- Covers the keys, display and height knob on top of a robotic mower; opened with one finger, under 10 N.
- Datum: the tray round the console; x across, y to the tail, z up from the tray.
- Hinge: 3 mm pins along x at y = −287, z = 6.5, in forks at x = ±12 with gaps of 3.8 mm.
- Room: half width 81 at y = −127, narrowing to both ends; y from −311 to −26, where the stop button begins; up to z = 30.
- The stop button's two arms pass under the rear edge at x = ±44, up to z = 13.5, and swing down.
- Below: a 50 mm knob at y = −218, up to z = 14 at its front edge.
- Catch: a 6 x 3 mm magnet in the tray at (−26, −40); a like one 1 mm above it pulls 4.5 N.
- Drops open onto a panel edge.
- Sun, rain.
- 20,000 a year.

The lid falls open onto an edge and lies in the sun, so I want toughness first: polycarbonate, in a grade that stands UV, moulded with a gloss face.

It is a 2.5 mm shell with a crown 23.5 mm above the tray, which clears the knob's front edge by about 3 mm. The sides lean in by 35°, so rain runs off and the mould opens freely. At its widest it is 154 mm, 4 mm inside the room on each side.

Two lugs about 3 mm thick fit the forks, with 3.2 mm holes for the pins. The nose is cut back behind them, so that it can swing.

A stem inside holds the second magnet 1 mm above the first. A notch 38 mm wide in one side, at y = −94, takes the finger. There the catch needs 4.5 × 247 / 193 = 5.8 N, plus about 1 N for the lid's weight.

Two notches in the rear wall let the stop button's arms through.

The part in CadQuery (millimetres):

```python
"""Lid."""

import math
import cadquery as cq

WALL = 3
THIN = 2.5
FINE_DRAFT, SHUT_DRAFT = 0.6, 3  # the last where one half of a mould shuts on the other
THIN_CORNER_R = 1.2
MAGNET_H = 3
MAGNET_SEAT_D = 6.2
LID_FOOT = [(66, -29), (74, -72), (77, -125), (74, -175), (66, -220), (53, -258), (31, -287), (0, -298)]
LID_BEVEL = 35  # degrees from upright
LID_CROWN = dict(y=-125, z=23.5, lengthwise=1900, crosswise=600)
LID_NOSE_Y = -283.2
LID_GAP = 0.3
LID_PAD, LID_PAD_Y = (15, 2.5), -28.7  # at the foot of its rear wall, facing the stop button
LID_CATCH, CATCH_GAP = (-26, -40), 1  # two magnets hold it shut with 4.5 N
FINGER_Y, FINGER_NOTCH = -94, (38, 15)  # in the lid's right side
HINGE_Y, HINGE_Z, HINGE_R, HINGE_LUG_X = -287, 6.5, 4, 12
HINGE_HOLE_D = 3.2
STOP_ARM_X = 44
STOP_ARM_TOP = 13.5
UP = cq.Vector(0, 0, 1)


def tan(degrees):
    return math.tan(math.radians(degrees))


def corners(body, least=35):
    """The edges of a solid at which its faces turn by more than an angle."""
    solid = body.val()

    def bend(edge):
        middle = edge.positionAt(0.5)
        normals = [face.normalAt(middle) for face in edge.ancestors(solid, "Face").Faces()]
        return math.degrees(normals[0].getAngle(normals[-1]))

    return body.edges().filter(lambda edge: bend(edge) > least)


def pad(size, radius):
    """A rectangle with round corners."""
    return cq.Sketch().rect(*size).vertices().fillet(radius)


def crowned(y, z, lengthwise, crosswise, sink=0.0):
    """All that lies under a crown that is highest at y, z and falls away on two radii."""
    half, spread = 100, 15
    side = z - sink - crosswise + math.sqrt(crosswise**2 - half**2)
    return (
        cq.Workplane("XZ", origin=(0, y, 0))
        .moveTo(-half, side)
        .threePointArc((0, z - sink), (half, side))
        .lineTo(half, -90)
        .lineTo(-half, -90)
        .close()
        .revolve(2 * spread, (0, z - lengthwise), (1, z - lengthwise))
        .rotate((0, y, z - lengthwise), (1, y, z - lengthwise), -spread)
    )


def island(depth=0.0):
    """The body of the lid: bevelled sides, one straight side and a crown, at a depth under its outside. Deeper bodies reach under the base."""
    run = [cq.Vector(x, y, 0) for x, y in LID_FOOT + [(-x, y) for x, y in LID_FOOT[-2::-1]]]
    rear = LID_FOOT[0][1]
    turn = math.copysign(1, LID_FOOT[-1][1] - rear)
    inwards = [UP.cross(b - a).normalized() * turn for a, b in zip([run[0], *run], [*run[1:], run[-1]])]
    lean = tan(LID_BEVEL)
    wires = []
    for rise in (-depth, LID_CROWN["z"] + 1 - LID_GAP):
        points = []
        for p, inward in zip(run, inwards):
            q = p + inward * (rise * lean + depth * math.hypot(1, lean))
            y = p.y + turn * (rise * tan(5) + depth) if p.y == rear else q.y
            points.append(cq.Vector(q.x, y, LID_GAP + rise))
        curve = cq.Edge.makeSpline(points, parameters=list(range(len(points))))
        wires.append(cq.Wire.assembleEdges([curve, cq.Edge.makeLine(points[-1], points[0])]))
    return cq.Workplane(obj=cq.Solid.makeLoft(wires, True)).intersect(crowned(**LID_CROWN, sink=depth))


def lid_mouth():
    return (
        cq.Workplane("YZ")
        .polyline([
            (LID_NOSE_Y - 40, -10),
            (LID_NOSE_Y - 10 * tan(SHUT_DRAFT), -10),
            (LID_NOSE_Y + 30 * tan(SHUT_DRAFT), 30),
            (LID_NOSE_Y - 40, 30),
        ])
        .close()
        .extrude(80, both=True)
    )


def lid_body(depth=0.0):
    """The lid, with its nose cut back for the hinge."""
    return island(depth).cut(lid_mouth())


def magnet_stem(mouth, root):
    """A tube with a magnet's seat in its lower end."""
    seat, floor, draft = MAGNET_SEAT_D / 2, mouth + MAGNET_H, (root - mouth) * tan(FINE_DRAFT)
    return (
        cq.Workplane("XZ")
        .polyline([
            (seat + 0.2, mouth),
            (4.3, mouth),
            (4.3 + draft, root),
            (2.6 - draft, root),
            (2.6, floor),
            (seat, floor),
            (seat, mouth + 0.3),
        ])
        .close()
        .revolve(360, (0, 0), (0, 1))
    )


room = corners(island(THIN)).filter(lambda edge: edge.BoundingBox().zmax > LID_GAP).fillet(THIN_CORNER_R)
lid = lid_body().cut(room)

# Hinge lugs
lug = (
    cq.Workplane("YZ")
    .moveTo(HINGE_Y, HINGE_Z - HINGE_R)
    .lineTo(HINGE_Y + 8, HINGE_Z - HINGE_R)
    .lineTo(HINGE_Y + 26, 17.5)
    .lineTo(LID_NOSE_Y + 15 * tan(SHUT_DRAFT), 15)
    .lineTo(LID_NOSE_Y + (HINGE_Z + HINGE_R) * tan(SHUT_DRAFT), HINGE_Z + HINGE_R)
    .lineTo(HINGE_Y, HINGE_Z + HINGE_R)
    .threePointArc((HINGE_Y - HINGE_R, HINGE_Z), (HINGE_Y, HINGE_Z - HINGE_R))
    .close()
    .extrude(WALL, both=True)
)
lug_draft = (
    cq.Workplane(cq.Plane(origin=(0, HINGE_Y + 10, 18), xDir=(1, 0, 0), normal=(0, 0, -1)))
    .rect(WALL + 0.2, 40)
    .extrude(18, taper=FINE_DRAFT)
)
lug = lug.intersect(lug_draft)
for x in (HINGE_LUG_X, -HINGE_LUG_X):
    lid = lid.union(lug.translate((x, 0, 0)))
lid = lid.cut(
    cq.Workplane("YZ")
    .moveTo(HINGE_Y, HINGE_Z)
    .circle(HINGE_HOLE_D / 2)
    .extrude(2 * HINGE_LUG_X, both=True)
)

# The pad that takes the gate, the catch magnet's stem, and the notches
lid = lid.union(
    cq.Workplane("XY", origin=(0, LID_PAD_Y - 1, LID_GAP))
    .placeSketch(pad((LID_PAD[0], 2), 0.5))
    .extrude(LID_PAD[1], taper=FINE_DRAFT)
)
lid = lid.union(magnet_stem(CATCH_GAP, 30).translate((*LID_CATCH, 0)).intersect(lid_body(THIN / 2)))

# One in the lid's right side for a finger, and two in its rear wall for the stop button's arms
(width, height), side, rear = FINGER_NOTCH, -max(LID_FOOT)[0], LID_FOOT[0][1]
lid = lid.cut(
    cq.Workplane("XY", origin=(side + 6, FINGER_Y, -1))
    .placeSketch(pad((26, width), 3))
    .extrude(height + LID_GAP + 1, taper=5)
)
for x in (STOP_ARM_X, -STOP_ARM_X):
    lid = lid.cut(
        cq.Workplane("XY", origin=(x, rear - 1, -1))
        .rect(WALL + 4.5, 12)
        .extrude(STOP_ARM_TOP + 2, taper=3)
    )

result = lid
```
